Under each hatch lid of a boat hangs a tray of electronics, 1,600 a year, one design for both hulls. From the lid's centre at deck level, six M4 standoffs end at z -33, at (120, -28), (120, 35), (-150, -27), (-150, 32), (32, -28) and (-32, 39), and a cover below leaves 390 by 91 mm and needs an M4 post, starting at z -39, at (0, 5.5). Above go a computer (holes 58 x 49 about (-100, 4), 2.2 mm tapping screws), a router (84 x 40 about (90, 4)) and a receiver (two holes at ±(11, 11) about (-162, 2)); below go a fuse board (72 x 54 about (-58, 5.5)), a speed controller and a fuse block (two holes 60 apart across the tray, about (158, 0) and (105, 5.5)), all with 2.9 mm tapping screws 9.5 long, and a heat sink on M3 studs (108 x 60 about (76, 2)), with leads running between the two sides. The starboard tray carries all of these but the fuse block; the port tray carries only the fuse board, the speed controller and the fuse block, which hangs where the starboard tray has its heat sink.

Two layers of boards fit one plate if both faces carry bosses. The tray is a 2.5 mm ABS plate, 378 x 85 mm, with a low rim round its upper edge that stiffens it. ABS is light, insulates, and takes tapping screws straight into moulded bosses, so no inserts are needed.

The bosses stand 5 mm high and lift solder joints and leads clear of the plate. For the 2.9 mm screws the pilot is 8.6 mm deep, more than boss and plate together, so those bosses carry on behind the plate. The computer's pilots are shallower.

The heat sink's studs and the standoffs get plain clearance holes. A stub at (0, 5.5) reaches down to z -39 and seats the cover's post. Two windows, 28 x 18 mm, let leads cross between the layers.

All patterns are moulded into every tray. The hull with fewer boards leaves some bosses empty, which costs less than a second tool.

CAD program (CadQuery, mm):

```python
"""Tray."""

import math
import cadquery as cq

DRAFT = 1
FINE_DRAFT = 0.6
SHEER_R = 1350
M4_CLEAR = 4.5
M3_CLEAR = 3.4
LID_L, LID_END_R, LID_INNER, LID_OUTER, LID_CORNER_R = 450, 81, -73, 84, 45
LID_BOSS_Z = 12
STANDOFF_L, POST_L, TRAY_T, TRAY_INSET, TRAY_BOSS_H = 45, 50, 2.5, 36, 5
TRAY_TOP = LID_BOSS_Z - STANDOFF_L
TRAY_BOTTOM = TRAY_TOP - TRAY_T
TRAY_MID = (LID_INNER + LID_OUTER) / 2
COVER_BOTTOM = -91
COVER_WALL = 2
STANDOFFS = [(120, -28), (120, 35), (-150, -27), (-150, 32), (32, -28), (-32, 39)]
TRAY_WINDOWS = [(0, -18), (0, 28)]
COMPUTER_AT, ROUTER_AT, RECEIVER_AT = (-100, 4), (90, 4), (-162, 2)
POWER_AT, FUSES_AT, ESC_AT = (76, 2), (-58, TRAY_MID), (158, 0)
POWER_SIZE, FUSES_SIZE, BOARD_MARGIN = (116, 68), (80, 62), 4
COMPUTER_HOLES = [(x, y) for x in (-29, 29) for y in (-24.5, 24.5)]  # Raspberry Pi pattern, 58 x 49
ROUTER_HOLES = [(x, y) for x in (-42, 42) for y in (-20, 20)]
RECEIVER_HOLES = [(-11, -11), (11, 11)]
ESC_HOLES = [(0, -30), (0, 30)]
TAP_FUSE_AT, TAP_FUSE_HOLES = (105, TRAY_MID), [(0, -30), (0, 30)]  # on the port tray


def tan(degrees):
    return math.tan(math.radians(degrees))


def turned(profile):
    """A solid of revolution about z through (radius, z)."""
    return cq.Workplane("XZ").polyline(profile).close().revolve(360, (0, 0, 0), (0, 1, 0))


def pins(places, d, z0, z1, draft=DRAFT):
    """Bosses or core pins, d across at z0, that narrow toward z1."""
    pin = turned([(0, z0), (d / 2, z0), (d / 2 - abs(z1 - z0) * tan(draft), z1), (0, z1)]).val()
    return cq.Workplane("XY").pushPoints(places).eachpoint(lambda loc: pin.moved(loc))


def hatch_outline(inset, z):
    """Straight on the inner side, following the deck's edge on the outer side, with round ends."""
    reach = LID_L / 2 - LID_END_R
    sheer_y = LID_OUTER - SHEER_R
    end_r, sheer_r = LID_END_R - LID_CORNER_R, SHEER_R - LID_CORNER_R

    # centres of the corner rounds, the same for every inset
    inner_y = LID_INNER + LID_CORNER_R
    inner_x = reach + math.sqrt(end_r**2 - inner_y**2)
    span = math.hypot(reach, sheer_y)
    along = (end_r**2 - sheer_r**2 + span**2) / (2 * span)
    across = math.sqrt(end_r**2 - along**2)
    outer_x = reach - (along * reach + across * sheer_y) / span
    outer_y = (along * sheer_y - across * reach) / span

    # where the rounds meet the end arcs and the outer side
    end_scale = (LID_END_R - inset) / end_r
    sheer_scale = (SHEER_R - inset) / sheer_r
    end_inner = (reach + (inner_x - reach) * end_scale, inner_y * end_scale)
    end_outer = (reach + (outer_x - reach) * end_scale, outer_y * end_scale)
    side = (outer_x * sheer_scale, sheer_y + (outer_y - sheer_y) * sheer_scale)

    return (
        cq.Workplane("XY", origin=(0, 0, z))
        .moveTo(-inner_x, LID_INNER + inset)
        .lineTo(inner_x, LID_INNER + inset)
        .tangentArcPoint(end_inner, relative=False)
        .threePointArc((reach + LID_END_R - inset, 0), end_outer)
        .tangentArcPoint(side, relative=False)
        .threePointArc((0, LID_OUTER - inset), (-side[0], side[1]))
        .tangentArcPoint((-end_outer[0], end_outer[1]), relative=False)
        .threePointArc((-reach - LID_END_R + inset, 0), (-end_inner[0], end_inner[1]))
        .tangentArcPoint((-inner_x, LID_INNER + inset), relative=False)
        .close()
        .val()
    )


def hatch_block(inset, z0, z1, draft=DRAFT):
    """The hatch's outline at z0, drawn toward z1 with draft."""
    outlines = [hatch_outline(inset, z0), hatch_outline(inset + abs(z1 - z0) * tan(draft), z1)]
    return cq.Workplane(obj=cq.Solid.makeLoft(outlines, True))


def board_holes(size):
    return [(sx * (size[0] / 2 - BOARD_MARGIN), sy * (size[1] / 2 - BOARD_MARGIN)) for sx in (1, -1) for sy in (1, -1)]


def shifted(at, holes):
    return [(at[0] + x, at[1] + y) for x, y in holes]


COMPUTER_SCREWS = shifted(COMPUTER_AT, COMPUTER_HOLES)
UPPER_SCREWS = shifted(ROUTER_AT, ROUTER_HOLES) + shifted(RECEIVER_AT, RECEIVER_HOLES)
POWER_SCREWS = shifted(POWER_AT, board_holes(POWER_SIZE))
LOWER_SCREWS = shifted(FUSES_AT, board_holes(FUSES_SIZE)) + shifted(ESC_AT, ESC_HOLES)
TAP_SCREWS = shifted(TAP_FUSE_AT, TAP_FUSE_HOLES)
STACK_PILOT, BOARD_PILOT = (1.85, 5.9), (2.4, 8.6)  # diameter, depth
POST_TOP = COVER_BOTTOM + COVER_WALL + POST_L


def make_tray():
    """Boards sit on bosses on both of its sides. Every tray has all the hole patterns."""
    tray = hatch_block(TRAY_INSET, TRAY_BOTTOM, TRAY_TOP + 4).cut(
        hatch_block(TRAY_INSET + 2, TRAY_TOP + 4, TRAY_TOP)
    )
    for places, root, way, (pilot, depth) in (
        (COMPUTER_SCREWS, TRAY_TOP, 1, STACK_PILOT),
        (UPPER_SCREWS, TRAY_TOP, 1, BOARD_PILOT),
        (TAP_SCREWS + LOWER_SCREWS, TRAY_BOTTOM, -1, BOARD_PILOT),
    ):
        tip = root + way * TRAY_BOSS_H
        tray = tray.union(pins(places, 6.2, root, tip))
        if depth > TRAY_BOSS_H + TRAY_T:  # the boss carries on behind the plate
            tray = tray.union(pins(places, 6.2, root - way * TRAY_T, tip - way * (depth + 1.4)))
        tray = tray.cut(pins(places, pilot, tip, tip - way * depth, FINE_DRAFT))
    tray = tray.union(pins([(0, TRAY_MID)], 10, TRAY_BOTTOM, POST_TOP))
    tray = tray.cut(pins([(0, TRAY_MID)], M4_CLEAR + 0.1, POST_TOP, TRAY_TOP))

    plate = cq.Workplane("XY", origin=(0, 0, TRAY_BOTTOM))
    standoff_holes = plate.pushPoints(STANDOFFS).circle(M4_CLEAR / 2).extrude(TRAY_T)
    power_holes = plate.pushPoints(POWER_SCREWS).circle(M3_CLEAR / 2).extrude(TRAY_T)
    windows = plate.pushPoints(TRAY_WINDOWS).rect(28, 18).extrude(TRAY_T).edges("|Z").fillet(5)
    return tray.cut(standoff_holes).cut(power_holes).cut(windows)


result = make_tray()
```
